Background: a spring-steel catch locks a server power supply in its bay, and a technician releases it by pushing its outer end sideways. This part is what the thumb touches.

- It sits on a steel tongue 0.76 thick, 6 wide and 12 long, pointing out of the case. Two 2.4 holes lie on the tongue's centre line, 3 and 8 from its root.
- The thumb pushes across the tongue's width with up to 16 N, and may slip outward.
- Top of the case: 2.8 above the tongue's middle plane. Nothing may stand higher.
- A thick mains plug passes close below, from 3 under that plane, and is pushed in past the tab's outer end.
- Room: 16 along the tongue from its root, 6 to either side.
- It must stay on for the product's life, be recognised at once as the release, and resist flame.
- 200,000 a year.

Moulding the tab straight onto the tongue saves a fixing and leaves no play. PC-ABS V0 in dark red meets the flame and colour needs.

The plastic runs through both holes, so it cannot pull off the end. The mould parts on the tongue's middle plane, with 1° of draft each way.

The body is 4.6 thick, which leaves 1.9 over each face of the steel, and 10 wide. On the thumb's side a pad 5.4 high gives a face about 14 long, up to a ridge at its outer end. Its top is 2.7 above the middle plane, just under the limit. The pad runs 0.6 past the body at the outer end. That overhang alone is flush with the thumb's face and would not stop a thumb that slips outward. The ridge does: it runs across the face's outer end, 0.8 high and 1.5 wide. There is 1 of room for it, so 0.2 stays free.

The underside of that end is cut off at 45°, so an incoming thick plug slides under the tab instead of butting against it. The corners away from the thumb are rounded to 2.5.

The model, in OpenSCAD:

```openscad
// Thumb tab.

$fn = 96;

CORNER = 0.4; // radius of punched corners
LATCH_T = 0.76;
TAB_L = 15;
TAB_W = 10;
TAB_H = 4.6;
PAD_H = 5.4;
PAD_W = 3.2;
RIDGE_H = 0.8; // across the outer end of the thumb's face, against slipping
RIDGE_W = 1.5;
TAB_LEAD = 1.2; // depth of the chamfer under the tip, square to its face (legs of 1.7), for a thick mains plug
TONGUE_L = 12; // the tab's plastic runs through two holes
TONGUE_W = 6;
KEY_XS = [-3, -8];
KEY_D = 2.4;

DRAFT = 1; // degrees, each way from the middle plane
eps = 0.01;

// a convex outline, extruded h each way; a positive taper narrows it
module drafted(h, taper = DRAFT) {
    for (m = [0, 1])
        mirror([0, 0, m])
            hull() {
                linear_extrude(eps, center = true) children();
                translate([0, 0, h - eps])
                    linear_extrude(eps)
                        offset(r = -h * tan(taper)) children();
            }
}

module plan() {
    l = TAB_L - 0.4;
    r = 2.5;
    translate([-TAB_L / 2, 0])
        hull() {
            translate([-l / 2, -TAB_W / 2]) square([l, TAB_W / 2]);
            for (s = [-1, 1])
                translate([s * (l / 2 - r), TAB_W / 2 - r]) circle(r);
        }
}

// the thumb's pad, which runs on past the body at the tip and has a ridge there
module pad() {
    tip = -TAB_L - 0.4;
    face = -TAB_W / 2;
    back = 0.2 - TAB_L;
    difference() {
        drafted(PAD_H / 2)
            translate([tip, face - RIDGE_H])
                square([-tip, PAD_W + RIDGE_H]);

        // the thumb's face, beside the ridge
        drafted(PAD_H / 2 + eps, -DRAFT)
            translate([tip + RIDGE_W, face - RIDGE_H - 1])
                square([TAB_L, RIDGE_H + 1]);

        // the slope from the tip back to the body
        drafted(PAD_H / 2 + eps, -DRAFT)
            polygon([
                [back, face + 1.4],
                [back, face + PAD_W + 1],
                [2 * tip - back, face + PAD_W + 1],
                [2 * tip - back, face - 1.4],
            ]);
    }
}

module lead() {
    translate([-TAB_L - 0.4, 0, -PAD_H / 2])
        rotate([0, 45, 0])
            cube([TAB_L, 2 * TAB_W, 2 * TAB_LEAD], center = true);
}

// it is moulded over the latch's tongue, which widens into the arm at x = 0
module outline() {
    difference() {
        offset(r = -CORNER) offset(delta = CORNER)
            offset(r = CORNER) offset(delta = -CORNER)
                polygon([
                    [-TONGUE_L, -TONGUE_W / 2],
                    [0, -TONGUE_W / 2],
                    [0, -TAB_W / 2],
                    [2, -TAB_W / 2],
                    [2, TAB_W / 2],
                    [0, TAB_W / 2],
                    [0, TONGUE_W / 2],
                    [-TONGUE_L, TONGUE_W / 2],
                ]);
        for (x = KEY_XS)
            translate([x, 0]) circle(d = KEY_D);
    }
}

module tongue() {
    linear_extrude(LATCH_T, center = true) outline();
}

difference() {
    union() {
        drafted(TAB_H / 2) plan();
        pad();
    }
    lead();
    tongue();
}
```
